Heat from a vacuum pump's motor and bearings collects in the flange of its aluminium base. Cooling water has to run close under that flange and return to two hose fittings beside each other. Heights are from the flange's underside, radii from the pump's axis.

- Room for the line: radius 100 to 111 mm, down to 10 mm below the flange. Over a gap 110 mm wide on one side, it may reach radius 122 mm and run downward.
- Fittings: two sockets that open upward, with seats 8.1 mm across and 4 mm deep. Seat floors 49 mm below the flange, at radius 113.8 mm, 9° either side of the gap's middle.
- Water: 1 to 3 l/min at 5 to 30 °C and up to 4 bar; no passage under 5 mm.
- No joint along the way, since a leak there can't be reached.
- Yearly need: 400.

One unbroken length meets the no-joint rule, so I bend the line from 304 tube, 7.94 mm outside with a 1.2 mm wall. It fits the 8.1 mm seats with room for braze, and its bore is 5.5 mm. At 4 bar the wall carries about 0.4 × 2.8 / 1.2 = 1 MPa; the wall is there for bending and brazing.

The loop's centreline has a radius of 105 mm, so the tube lies between 101 and 109 mm. It covers about 297° of the circle. Both ends leave on the tangent, which avoids a kink, and run straight for 16 mm. They then turn down on a 28 mm radius, 3.5 tube diameters, which bends without flattening much.

A bare round tube would hardly touch the flange. The loop is therefore potted in heat-conducting epoxy, in the groove of an aluminium ring that is screwed up against the flange. The groove is 8.04 mm wide and deep, which leaves the tube's top 0.05 mm below the flange.

Each leg ends in 17 mm of straight tube, enough to enter the 4 mm seat squarely. At 3 l/min the water moves at 2.1 m/s and loses roughly 0.1 bar over the 0.7 m length.

The part in CadQuery (millimetres):

```python
"""Water tube.

Z = 0 is the height of the loop's centreline, 4.02 mm below the flange's underside.
BASE_FLANGE_Z, SOCKET_Z and LOOP_Z are heights above the pump's underside.
"""

from math import atan, cos, degrees, radians, sin
import cadquery as cq

BASE_FLANGE_Z = 154
WATER_D, WATER_WALL = 7.938, 1.2  # 5/16 inch tube
WATER_AT, WATER_SPREAD, WATER_BEND = 225, 9, 28
LOOP_R, WATER_RUN = 105, 16
SOCKET_Z = 91
SOCKET_L = 18
SOCKET_LAP = 4
BED = WATER_D + 0.1  # width and depth of the groove in the aluminium ring
LOOP_Z = BASE_FLANGE_Z - BED / 2
LOOP_GAP = WATER_SPREAD + degrees(atan((WATER_RUN + WATER_BEND) / LOOP_R))  # half the loop's opening
WATER_DROP = LOOP_Z - (SOCKET_Z + SOCKET_L - SOCKET_LAP)


def polar(r, angle, z=0):
    return (r * cos(radians(angle)), r * sin(radians(angle)), z)


def water_leg(side):
    """The points of one leg: where it leaves the circle, both ends of its bend, and its foot."""
    angle = WATER_AT + side * LOOP_GAP
    start, way = cq.Vector(polar(LOOP_R, angle)), cq.Vector(polar(1, angle - side * 90))
    corner = start + way * (WATER_RUN + WATER_BEND)
    return (
        start,
        start + way * WATER_RUN,
        corner - cq.Vector(0, 0, WATER_BEND),
        corner - cq.Vector(0, 0, WATER_DROP),
    )


start_1, run_1, bend_1, foot_1 = water_leg(1)
start_2, run_2, bend_2, foot_2 = water_leg(-1)

path = (
    cq.Workplane("XY")
    .polyline([foot_1, bend_1])
    .tangentArcPoint(run_1, relative=False)
    .polyline([run_1, start_1])
    .threePointArc(polar(LOOP_R, WATER_AT + 180), start_2)
    .polyline([start_2, run_2])
    .tangentArcPoint(bend_2, relative=False)
    .polyline([bend_2, foot_2])
)

result = (
    cq.Workplane("XY", origin=foot_1.toTuple())
    .circle(WATER_D / 2)
    .circle(WATER_D / 2 - WATER_WALL)
    .sweep(path)
)
```
